In the little finger of a child's prosthetic hand, the tendon ends on the middle segment. Taking its rear joint pin, 2.5 mm, as datum, with angles from forward to up: the fork behind is 7.6 mm wide, with a stop between 90 and 138° beyond 3.6 mm and a 1.5 mm pin 3.3 mm out at 30°; a first link, 1.21 mm thick, arrives on a 2 mm pin 3.7 mm out at -63°; a second link runs from the fork's small pin to the fingertip, whose tongue, 6.4 mm wide and 3.9 mm in radius, turns on a 2 mm pin 17 mm ahead. The 0.6 mm tendon arrives 5.6 mm below the datum, 2.2 mm off the middle plane on the side away from the thumb, pulls up to 107 N and must be releasable, while the joints bend 90 and 79°, the skin narrows from 13.6 to 12 mm, sweat gets in, and the year's need is 100.

Two links, a tendon and two joints share a body 17 mm between pins, so I print it in PA12 powder and finish only the holes.

Both links run in the middle plane, in 1.6 mm slits that meet inside. The tendon has to pass beside them, in a groove 1.2 mm wide whose bottom lies 5.3 mm from the joint. The first link's pin reaches out to 4.7 mm, which leaves 0.6 mm of nylon between its seat and the groove. At 107 N this gives 107 × 5.6 mm = 0.6 N m on the joint.

The groove leads up to a 1.5 mm cross pin for the tendon's eye. I place it 8 mm from the joint, outside the fork's cheeks, with a 1 mm hole behind it, so a punch frees the tendon without taking the joint apart.

The rear tongue is 7.2 mm wide, bored 2.6 mm and notched for the stop. The front fork is 6.8 mm wide and keeps 2.6 mm cheeks.

CAD program (CadQuery, mm):

```python
"""Little finger middle segment."""

from math import cos, degrees, radians, sin, tan
import cadquery as cq


class Joint:
    def __init__(self, r, w, tongue, wide, pin, travel, anchor, crank):
        self.r, self.w, self.tongue, self.wide = r, w, tongue, wide
        self.pin, self.travel = pin, travel
        self.anchor = anchor  # r, pin
        self.crank = crank  # r, angle, pin


GAP = 0.4  # between printed faces that move
FIT = 0.2  # between printed faces that are pushed together
DEEP_LIP, STOP_HUB = (90, 138), 3.3
NEAR = Joint(6.4, 6.8, 4.9, 7.2, (2.5, 12), 90, (3.3, (1.5, 10)), (3.7, -63, (2, 7)))
FAR = Joint(5.4, 6, 3.9, 6.4, (2, 10), 79, None, (3.7, -60, (1.5, 6)))
LENGTH = 17
FULLNESS = 2.2  # of a finger's section; 2 is an ellipse
LEAD_IN = 0.4  # on a tongue's flanks, which are its joint's thrust faces
SHOULDER, VEE = 3, 1.8  # behind the pin the fork's lip meets the tongue's shoulder, in a seam that points toward the fingertip
CROWN = 0.3  # a cheek's radius falls by this share toward the side
FACET_LOW, FACET_LEAN = 0.4, 35  # the facets on the palm's side of each joint begin at this share of its half thickness
CREASE_D, CREASE_DEEP = 1, 0.3  # the skin's folds over the joints, and the cuticles
PIN_PLAY, PIN_SKIN, PUNCH_D = 0.1, 1.2, 1  # a joint pin's play in the tongue; the skin over its far end, and the hole for a punch there
LINK_RIM = 0.9
LINK_SLIT, LINK_ROOM, ANCHOR_AT = 1.6, LINK_RIM + 0.3, 30  # the links lie in the digit's middle plane, so that their pins bear evenly
TENDON_D = 0.6
QUADRANT, QUADRANT_Y, QUADRANT_W, TENDON_PIN = 0.8, -2.2, 1.2, (1.5, 10)  # the tendon's groove in the second tongue, at this share of its half thickness, or farther out where the crank pin needs it


def polar(r, angle):
    return r * cos(radians(angle)), r * sin(radians(angle))


def brick(xs, ys, zs):
    (x0, x1), (y0, y1), (z0, z1) = sorted(xs), sorted(ys), sorted(zs)
    return cq.Workplane().box(x1 - x0, y1 - y0, z1 - z0, centered=False).translate((x0, y0, z0))


def rod(x, z, start, end, d):
    """A cylinder across the finger, from one y to another."""
    return cq.Workplane("XZ", origin=(x, start, z)).circle(d / 2).extrude(start - end)


def drilled(x, z, start, end, d):
    """A blind hole with its 118 degree point."""
    point = cq.Solid.makeCone(d / 2, 0, 0.3 * d, cq.Vector(x, end, z), cq.Vector(0, 1, 0))
    return rod(x, z, start, end, d).union(cq.Workplane(obj=point))


def oval(angle, fullness):
    u, v = polar(1, angle)
    return polar((abs(u) ** fullness + abs(v) ** fullness) ** (-1 / fullness), angle)


def section(points):
    """A closed, smooth outline through a ring of points, as two splines that meet tangentially."""
    cut = len(points) // 4
    first, second = (points[1] - points[-1]) * 0.5, (points[cut + 1] - points[cut - 1]) * 0.5
    runs = ((points[:cut + 1], [first * 0.98, second * 0.98]), (points[cut:] + points[:1], [second, first]))
    return cq.Wire.assembleEdges([
        cq.Edge.makeSpline(run, tangents=ways, parameters=[float(i) for i in range(len(run))], scale=False)
        for run, ways in runs
    ])


def lofted(rings, count):
    """A smooth solid through rings of points. It is lofted through evenly spaced sections that never overshoot the rings."""
    steps = [sum((q - p).Length for p, q in zip(a, b)) / len(a) for a, b in zip(rings, rings[1:])]
    rates = [[(q - p) * (1 / h) for p, q in zip(a, b)] for a, b, h in zip(rings, rings[1:], steps)]

    def mean(p, q):
        return cq.Vector(*(2 * a * b / (a + b) if a * b > 0 else 0 for a, b in zip(p.toTuple(), q.toTuple())))

    slopes = [rates[0], *([mean(p, q) for p, q in zip(a, b)] for a, b in zip(rates, rates[1:])), rates[-1]]
    sections = []
    for i in range(count):
        s, k = i * sum(steps) / (count - 1), 0
        while k < len(steps) - 1 and s > steps[k]:
            s, k = s - steps[k], k + 1
        t, h = s / steps[k], steps[k]
        points = [a * ((1 + 2 * t) * (1 - t) ** 2) + p * (t * (1 - t) ** 2 * h) + b * (t * t * (3 - 2 * t)) + q * (t * t * (t - 1) * h)
                  for a, b, p, q in zip(rings[k], rings[k + 1], slopes[k], slopes[k + 1])]
        sections.append(section(points))
    return cq.Solid.makeLoft(sections)


def digit_point(row, angle):
    """On the skin of a row of x, half width, z below and z above."""
    (x, w, z0, z1), (u, v) = row, oval(angle, FULLNESS)
    return cq.Vector(x, w * u, (z0 + z1) / 2 + (z1 - z0) / 2 * v)


def digit_body(rows, count=9):
    return lofted([[digit_point(row, 180 - 22.5 * k) for k in range(16)] for row in rows], count)


def on_skin(body, start, heading):
    """Where a line from inside a sculpted body meets its skin."""
    inside = cq.Edge.makeLine(start, start + heading * 20).intersect(body)
    return max((vertex.Center() for vertex in inside.Vertices()), key=lambda point: point.dot(heading))


def crease(body, x, bow):
    """A fold across a digit's back. Its ends sweep forward by bow, and run out of the skin."""
    points = []
    for share in (-1, -0.67, -0.33, 0, 0.33, 0.67, 1):
        out = cq.Vector(0, *polar(1, 90 + 70 * share))
        points.append(on_skin(body, cq.Vector(x + bow * share ** 2, 0, 0), out) + out * (CREASE_D / 2 - CREASE_DEEP * (1 - 1.5 * share ** 4)))
    path = cq.Edge.makeSpline(points)
    circle = cq.Wire.makeCircle(CREASE_D / 2, path.positionAt(0), path.tangentAt(0))
    return cq.Workplane(obj=cq.Solid.sweep(circle, [], path))


def arc_outline(r, start, end, corners):
    """An arc about the pin from one angle to another, closed through the corners."""
    first, middle, last = (polar(r, angle) for angle in (start, (start + end) / 2, end))
    return cq.Workplane("XZ").moveTo(*first).threePointArc(middle, last).polyline(corners, includeCurrent=True).close()


def across(outline, width, y=0):
    return outline.extrude(width).translate((0, y + width / 2, 0))


def side_loft(outlines, ruled=False):
    """A body across the joint through side outlines, each at its y."""
    return cq.Workplane(obj=cq.Solid.makeLoft([outline.val().moved(cq.Location((0, y, 0))) for y, outline in outlines], ruled))


def crowned(joint, outline):
    """A body across the joint whose side outline follows the cheeks' radius, which falls toward both sides."""
    return side_loft([(-share * joint.w, outline(joint.r * (1 - CROWN * share ** 2) + 0.2)) for share in (-1.25, 0, 1.25)])


def beyond_cheeks(joint, lean=20):
    """All that lies in front of a fork's two rounded cheeks."""
    far, back = 3 * joint.r, -joint.r - 2 * GAP

    def outline(r):
        x, z = polar(r, lean - 90)
        return arc_outline(r, 60, lean - 90, [(back, z + (back - x) * tan(radians(lean))), (back, -far), (2 * far, -far), (2 * far, far), (r / 2, far)])
    return crowned(joint, outline)


def before_seam(joint):
    """All that lies above the pin and in front of the seam between lip and shoulder."""
    half = (joint.wide + GAP) / 2
    plan = [(-SHOULDER, -half), (VEE - SHOULDER, 0), (-SHOULDER, half), (1, half), (1, -half)]
    return cq.Workplane().polyline(plan).close().extrude(3 * joint.r)


def seam_line(joint):
    """A strip along that seam; the shoulder's edge is let down under it."""
    half = (joint.wide + GAP) / 2
    return brick((-SHOULDER - 1, 0), (-half, half), (1, 2 * joint.r)).cut(before_seam(joint).translate((GAP, 0, 0)))


def stop_wedge(joint, sweep):
    """A fork's back-stop. Swept through the joint's travel, it is the notch in the tongue."""
    start, end = DEEP_LIP[0], DEEP_LIP[1] + sweep
    return across(arc_outline(STOP_HUB, start, end, [polar(2 * joint.r, angle) for angle in (end, (start + end) / 2, start)]), 2 * joint.w)


def fork_slot(joint, reach=2):
    """Room for the tongue under the fork's lip, and for the next segment when it is bent."""
    r, far, back = joint.tongue + GAP, reach * joint.r, -joint.r - 1.5 * GAP
    room = across(arc_outline(r, 90, 170, [(back, -joint.r / 8), (back, -far), (far, -far), (far, far), (0, far)]), joint.wide + GAP)
    return room.union(before_seam(joint))


def beside_tongue(joint):
    """Room for the two cheeks through the whole travel, and the facets below them."""
    far, end, low = 3 * joint.r, joint.travel - 86, FACET_LOW * joint.r

    def outline(r):
        x, z = polar(r + GAP, end)
        knee = x + (low + z) * tan(radians(end))
        return arc_outline(r + GAP, 59, end, [(knee, -low), (knee + (far - low) * tan(radians(FACET_LEAN)), -far), (-far, -far), (-far, far), (polar(r + GAP, 59)[0], far)])
    return crowned(joint, outline).cut(brick((-2 * far, far), (-joint.wide / 2, joint.wide / 2), (-2 * far, 2 * far)))


def behind_tongue(joint):
    """All that lies behind the round tongue, whose edges are chamfered, and behind its shoulder."""
    far, half = 2 * joint.r, joint.wide / 2 + 0.05

    def outline(r):
        x, z = polar(r, 245)
        return arc_outline(r, 90, 245, [(far, z - (far - x) * tan(radians(25))), (-far, -far), (-far, far), (0, far)])
    steps = ((half, LEAD_IN), (half - LEAD_IN, 0), (LEAD_IN - half, 0), (-half, LEAD_IN))
    behind = side_loft([(y, outline(joint.tongue - less)) for y, less in steps], ruled=True)
    return behind.cut(before_seam(joint))


def joint_pin(joint, x=0):
    """Its x, z, diameter, seat and the half width that it crosses."""
    d, length = joint.pin
    return x, 0, d, min(length / 2, joint.w - PIN_SKIN), joint.w


def crank_pin(joint):
    """Its x, z and diameter. The fork's cheeks shut it in."""
    r, angle, (d, length) = joint.crank
    return (*polar(r, angle), d)


def tendon_pin(joint):
    """It is pressed last, through the tendon's spliced eye. It is clear of the cheeks, so that a punch frees the tendon."""
    return (*polar(joint.r + 1.6, 18), TENDON_PIN[0], 4.6, joint.w)


def pin_holes(pin):
    """A blind seat, with a small hole through which the pin can be punched out."""
    x, z, d, seat, half = pin
    return drilled(x, z, -half - 1, seat, d), rod(x, z, seat, half + 1, PUNCH_D)


def link_slit(near, far, length):
    """The way of a link through its segment."""
    r, (d, _) = near.anchor
    return across(arc_outline(r + d / 2 + LINK_ROOM, 52, 152, [(0, 0), (length, -far.crank[0] - d / 2 - LINK_RIM), (length, 0)]), LINK_SLIT)


def anchor_slot(joint):
    """The anchor pin's curved slot. Its end meets the pin as the back-stop closes, and takes a share; under a deep lip it runs out into the notch."""
    r, (d, _) = joint.anchor
    start, end = ANCHOR_AT + degrees(FIT / r), DEEP_LIP[1]
    half, middle = (d + 0.5) / 2, (start + end) / 2
    (x0, z0), (dx0, dz0) = polar(r, start), polar(half, start - 90)
    (x1, z1), (dx1, dz1) = polar(r, end), polar(half, end + 90)
    outline = (
        cq.Workplane("XZ")
        .moveTo(*polar(r + half, start))
        .threePointArc(polar(r + half, middle), polar(r + half, end))
        .threePointArc((x1 + dx1, z1 + dz1), polar(r - half, end))
        .threePointArc(polar(r - half, middle), polar(r - half, start))
        .threePointArc((x0 + dx0, z0 + dz0), polar(r + half, start))
        .close()
    )
    return across(outline, joint.wide + 2 * FIT)


def crank_slit(joint):
    """Room for the far end of a link as it swings about its crank pin."""
    far, (x, z, d) = 2 * joint.r, crank_pin(joint)
    room = d / 2 + LINK_ROOM
    return across(arc_outline(room, 0, 70, [(-x, 0.5 - z), (-far - x, 0.6 * far - z), (-far - x, -far), (room, -far)]), LINK_SLIT).translate((x, 0, z))


def quadrant_r(joint):
    """To the middle of the tendon, which passes outside the crank pin's seat."""
    r, _, (d, _) = joint.crank
    return max(QUADRANT * joint.r, r + d / 2 + LINK_RIM)


def quadrant_slit(joint):
    """The groove in which a tendon runs round the second tongue and up to its pin."""
    r, far, (x, z) = quadrant_r(joint), 2 * joint.r, tendon_pin(joint)[:2]
    corners = [(x - 1.6, z + 0.4), (x - 0.8, z + 1.6), (x + 0.8, z + 1.6), (x + 1.6, z + 0.4), (r + 1.5, -far), (-r, -far)]
    return across(arc_outline(r - TENDON_D / 2, 225, 345, corners), QUADRANT_W, QUADRANT_Y)


def tongued(joint, body, creases):
    """What every segment has: creases, a tongue, and the ends of link and tendon that reach it."""
    part = cq.Workplane(obj=body)
    for x, bow in creases:
        part = part.cut(crease(body, x, bow))
    lowered = cq.Workplane(obj=body).translate((0, 0, -CREASE_DEEP))
    return (
        part
        .cut(behind_tongue(joint))
        .cut(beside_tongue(joint))
        .cut(seam_line(joint).cut(lowered))
        .cut(stop_wedge(joint, joint.travel + 4).cut(before_seam(joint).translate((0, 0, STOP_HUB - 1))))
        .cut(rod(0, 0, -2 * joint.w, 2 * joint.w, joint.pin[0] + PIN_PLAY))
        .cut(crank_slit(joint))
        .cut(quadrant_slit(joint))
    )


def segment(near, far, length, creases):
    """A finger segment with a tongue at its near joint and a fork at its far one."""
    r, w = (near.r + far.r) / 2 - 0.15, (near.w + far.w) / 2 - 0.25
    rows = [(-near.r - 1, near.w + 0.2, -near.r - 0.3, near.r + 0.3), (0, near.w, -near.r, near.r), (length / 2, w, -r, r),
            (length, far.w, -far.r, far.r), (length + far.r + 1, far.w - 0.5, 0.5 - far.r, far.r - 0.6)]
    part = tongued(near, digit_body(rows), creases)
    x, z, d = crank_pin(near)
    part = part.cut(rod(x, z, -near.wide / 2 - FIT, near.wide / 2 + FIT, d))
    for pin in (tendon_pin(near), joint_pin(far, length)):
        for hole in pin_holes(pin):
            part = part.cut(hole)
    part = part.cut(fork_slot(far).translate((length, 0, 0))).cut(beyond_cheeks(far).translate((length, 0, 0)))
    # the link's slit, and the curved slot for its anchor pin
    return part.cut(link_slit(near, far, length)).cut(anchor_slot(near))


blank = segment(NEAR, FAR, LENGTH, [(5.8, -1), (LENGTH - 5, 1.5)])
crank_x, crank_z, crank_d = crank_pin(NEAR)

result = blank.cut(brick((0, crank_x + crank_d / 2 + LINK_ROOM), (-LINK_SLIT / 2, LINK_SLIT / 2), (crank_z, 0)))  # the two links' slits meet
```
